A toothed belt moves each floor carriage of a driving simulator. This shaft takes the torque from a gearbox to the belt's pulley. Lengths count from the pulley's mid-plane.
- Pulley: bore 25 mm, hub from −29 to +29 mm, groove for an 8 × 7 mm key.
- Two 6305 bearings, bore 25 mm, from 29 to 46 mm on either side.
- Gearbox: hollow output, bore 25 mm, from +55 to +115 mm, with a groove for the same key. It is pushed on after the bearings are seated.
- On the closed side the housing leaves room to −55 mm.
- Peak torque is 323 N m, in both directions. The belt pulls sideways with up to 19 kN.
- Dry indoor use; 30 a year.

Bending decides the material. Each bearing carries 9.5 kN, and with the pull spread over a 50 mm belt the middle sees 9.5 × (37.5 − 12.5) = 237 N m. In the keyed 25 mm section that is about 190 MPa, reversed at every turn, so I take 42CrMo4 rather than mild steel.

The shaft is turned, 162 mm long, from −48 to +114 mm, which leaves 1 mm before the bottom of the gearbox bore. Up to +48 mm it measures 25.012 mm, for a tight seat in the bearings. Beyond a short taper it is 24.98 mm, so that the gearbox slides on.

Two keyways, 8 mm wide, 4 mm deep and 50 mm long, are milled on the same side, centred at 0 and +85 mm. At peak torque a key presses on its hub with 25.8 kN over 42 × 3 mm, about 205 MPa. That is why the keys use nearly the full length available. Oil protects the steel.

The part in CadQuery (millimetres):

```python
"""Drive shaft."""

import cadquery as cq

TIGHT = 0.012
SHAFT_D, SHAFT_IN, SHAFT_OUT, KEY, KEY_Z = 25, 48, 114, (8, 7, 50), (0, 85)  # DIN 6885 keys

SEAT_R, PLUG_R = (SHAFT_D + TIGHT) / 2, SHAFT_D / 2 - 0.01  # in the bearings, and in the gearbox
DRIVE_SHAFT = [(0, -SHAFT_IN), (SEAT_R - 1, -SHAFT_IN), (SEAT_R, 1 - SHAFT_IN), (SEAT_R, SHAFT_IN), (PLUG_R, SHAFT_IN + 2), (PLUG_R, SHAFT_OUT - 1), (PLUG_R - 1, SHAFT_OUT), (0, SHAFT_OUT)]

keys = (
    cq.Workplane("YZ")
    .workplane(offset=SHAFT_D / 2 - 4)
    .pushPoints([(0, z) for z in KEY_Z])
    .slot2D(KEY[2], KEY[0], 90)
    .extrude(KEY[1])
)

shaft = (
    cq.Workplane("XZ")
    .polyline(DRIVE_SHAFT)
    .close()
    .revolve(360, (0, 0, 0), (0, 1, 0))
    .cut(keys)
)

result = shaft
```
